The harness climbs the outside of the robot's shoulder, and students must not be able to touch it. We need a cover for that side, 300 a year, for dry classrooms.

Measure y from the arm's middle plane, z from the turret's underside and x from the base axis, front negative. The cheek's machined face is at y = 68. Its outline runs from about x = -67 to 72 at the foot and is round, R 58.8, about the shoulder axis at x = -16, z = 163. The turret's rim below is left as cast, with its top at z = 12, and follows a 198 mm circle.

M3 threads, 7 deep, are in the cheek at (x, z) = (-66, 125), (-62, 57), (64.5, 55) and (50, 125). The harness and its clip stand out to y = 85. A 12 mm stop pin at (-16, 212.5) ends flush with the cheek and must not creep out. Expect knocks from elbows, no other load.

This is a deep, rounded shell that takes only knocks, so I mould it in ABS with a 2.5 mm wall and paint it.

The foot follows the 198 mm circle and keeps 1 to 2 mm off the cast rim, whose height varies. Toward the shoulder the shell flattens into a dome that ends at y = 98.6, well clear of the clip. Its sides draw in from the cheek outward, so it leaves the mould without slides. Inside, floor and dome meet in a 1.5 mm radius.

Four pillars, tied to the side walls, carry the screws. The heads sink into 6.1 mm wells and bear on 2.5 mm of plastic close to the cheek. An M3 × 8 then has 5.5 mm of thread, and the screws do not pull on the dome. The lower rear well, at x = 64.5, opens through the sloping side, and the edge of a cap head would stand 2 mm out of it, where elbows knock. That one screw must be an M3 × 8 with a button head, which is round and stands out by only 0.5 mm.

A rib, 1.2 mm thick at its edge, reaches from the crown to the cheek's plane over the stop pin and keeps it in. That saves a separate retainer.

CAD program (FreeCAD, mm):

```python
"""Far shoulder cover."""

import math

import FreeCAD as App
import Part
from FreeCAD import Vector

J2_HEIGHT, J2_AHEAD = 355, 16  # over the mounting face, ahead of J1
DRAFT = 1
COVER_WALL, COVER_SEAT, WELL_R, CAST_GAP = 2.5, 2.5, 4.8, 1  # a cover keeps the gap from every face that stays as cast
COVER_BLEND = 1.5  # inside, where two walls of a cover meet
BASE_D = 198
TABLE_Z = 175
TABLE_T = 17
TURRET_Z = TABLE_Z + TABLE_T
SHOULDER = (-J2_AHEAD, J2_HEIGHT - TURRET_Z)
CHEEK_R = 60
CHEEK_OUT = 68
TURRET_FRONT = -68
TURRET_RIM = 12
TURRET_SHELF = 17
SHOULDER_COVER = [(68, 58.8), (76, 58.2), (83, 56), (89, 52), (93.5, 46.5), (97, 38), (98.6, 26)]  # y, radius about J2
SHOULDER_COVER_SCREWS = [(-66, 125), (-62, 57), (64.5, 55), (50, 125)]
CAP_DRAFT = 0.55
STOP2_RADIUS = 49.5
CLEAR = {3: 3.4, 4: 4.5, 5: 5.5, 6: 6.6, 8: 9}
HEAD = {3: 5.5, 4: 7, 5: 8.5, 6: 10, 8: 13, 10: 16}


def point(y, at):
    """The point (x, z) on the plane across Y at a level."""
    return Vector(at[0], y, at[1])


def polar(radius, angle, centre=(0, 0)):
    return centre[0] + radius * math.cos(math.radians(angle)), centre[1] + radius * math.sin(math.radians(angle))


def oblong(y, u0, u1, v0, v1, radius=0):
    if not radius:
        return Part.makePolygon([point(y, p) for p in ((u0, v0), (u1, v0), (u1, v1), (u0, v1), (u0, v0))])
    centres = [(u1 - radius, v0 + radius), (u1 - radius, v1 - radius), (u0 + radius, v1 - radius), (u0 + radius, v0 + radius)]
    corners = [[point(y, polar(radius, 90 * k - 90 + turn, centre)) for turn in (0, 45, 90)]
               for k, centre in enumerate(centres)]
    edges = []
    for k, corner in enumerate(corners):
        edges.append(Part.Arc(*corner).toShape())
        edges.append(Part.LineSegment(corner[2], corners[(k + 1) % 4][0]).toShape())
    return Part.Wire(edges)


def pad(u0, u1, v0, v1, radius, start, end, draft):
    """Extrudes an oblong along Y; it widens from the start."""
    grow = (end - start) * math.tan(math.radians(draft))
    return Part.makeLoft([
        oblong(start, u0, u1, v0, v1, radius),
        oblong(end, u0 - grow, u1 + grow, v0 - grow, v1 + grow, radius + grow if radius else 0),
    ], True, True)


def cheek_outline(y, radius, front, rear, bottom, bulge=9):
    """A cheek from the side: round about J2, with a straight front and a bowed back."""
    def tangent(x, side):
        dx, dz = x - SHOULDER[0], bottom - SHOULDER[1]
        return math.degrees(math.atan2(dz, dx) + side * math.acos(radius / math.hypot(dx, dz)))
    back = tangent(rear, 1) + bulge
    crown_start = point(y, polar(radius, tangent(front, -1), SHOULDER))
    crown_top = point(y, polar(radius, 90, SHOULDER))
    crown_end = point(y, polar(radius, back, SHOULDER))
    rear_foot = point(y, (rear, bottom))
    front_foot = point(y, (front, bottom))

    # the bowed back leaves the crown tangentially, so its centre lies on the crown's radius
    inward = point(0, polar(-1, back))
    chord = rear_foot - crown_end
    bow = chord.dot(chord) / (2 * chord.dot(inward))
    centre = crown_end + inward * bow
    to_middle = (crown_end + rear_foot) * 0.5 - centre
    bow_middle = centre + to_middle * (abs(bow) / to_middle.Length)

    return Part.Wire([
        Part.Arc(crown_start, crown_top, crown_end).toShape(),
        Part.Arc(crown_end, bow_middle, rear_foot).toShape(),
        Part.LineSegment(rear_foot, front_foot).toShape(),
        Part.LineSegment(front_foot, crown_start).toShape(),
    ])


def screw_wells(points, ties, base, top):
    """Pillars inside a cover's skin, each tied to the wall beside it, and their sunk holes for M3 cap screws."""
    pillars, holes = [], []
    for (u, v), du in zip(points, ties):
        pillars.append(pad(u - WELL_R + min(du, 0), u + WELL_R + max(du, 0), v - WELL_R, v + WELL_R, WELL_R - 0.2, base, top, DRAFT))
        holes.append(Part.makeCylinder(CLEAR[3] / 2, top - base + 1, Vector(u, base - 1, v), Vector(0, 1, 0)))
        depth = top + 1 - (base + COVER_SEAT)
        head = (HEAD[3] + 0.6) / 2
        holes.append(Part.makeCone(head, head + depth * math.tan(math.radians(DRAFT)), depth,
                                   Vector(u, base + COVER_SEAT, v), Vector(0, 1, 0)))
    return pillars, holes


def sideways(points):
    """Ties toward the nearer side wall."""
    return [math.copysign(15, u) for u, v in points]


def shoulder_skin(wall=0):
    """The cover follows the base's round at its foot, and flattens toward J2."""
    sections = []
    for k, (y, radius) in enumerate(SHOULDER_COVER):
        lean = (y - CHEEK_OUT) / (BASE_D / 2 - CHEEK_OUT)
        level = y - wall * lean
        half = math.sqrt((BASE_D / 2 - wall) ** 2 - level ** 2) if not wall or k < 6 else 9
        front = half * (1 + (TURRET_FRONT + 1.2 + 72) / -72 * max(0, 1 - 3 * lean))
        sections.append(cheek_outline(level, radius - wall * math.sqrt(1 - lean * lean), -front, half,
                                      TURRET_RIM + CAST_GAP + wall + 0.6 * lean, 9 - 3 * lean))
    skin = Part.makeLoft(sections, True, False, False, 8)
    if wall:
        edges = [e for e in skin.Edges
                 if all(v.Z < TURRET_SHELF for v in e.Vertexes) and e.CenterOfMass.y > CHEEK_OUT + 1]
        skin = skin.makeFillet(COVER_BLEND, edges)
    return skin


pillars, holes = screw_wells(SHOULDER_COVER_SCREWS, sideways(SHOULDER_COVER_SCREWS), CHEEK_OUT, BASE_D / 2)

# a rib keeps the J2 stop pin in
rib = pad(SHOULDER[0] - 0.6, SHOULDER[0] + 0.6, SHOULDER[1] + STOP2_RADIUS, SHOULDER[1] + CHEEK_R, 0,
          CHEEK_OUT, BASE_D / 2, CAP_DRAFT)

# the hollow leaves the pillars and the rib standing
hollow = shoulder_skin(COVER_WALL).cut(pillars + [rib])
cover = shoulder_skin().cut(hollow).cut(holes)

result = cover
Part.show(result)
```
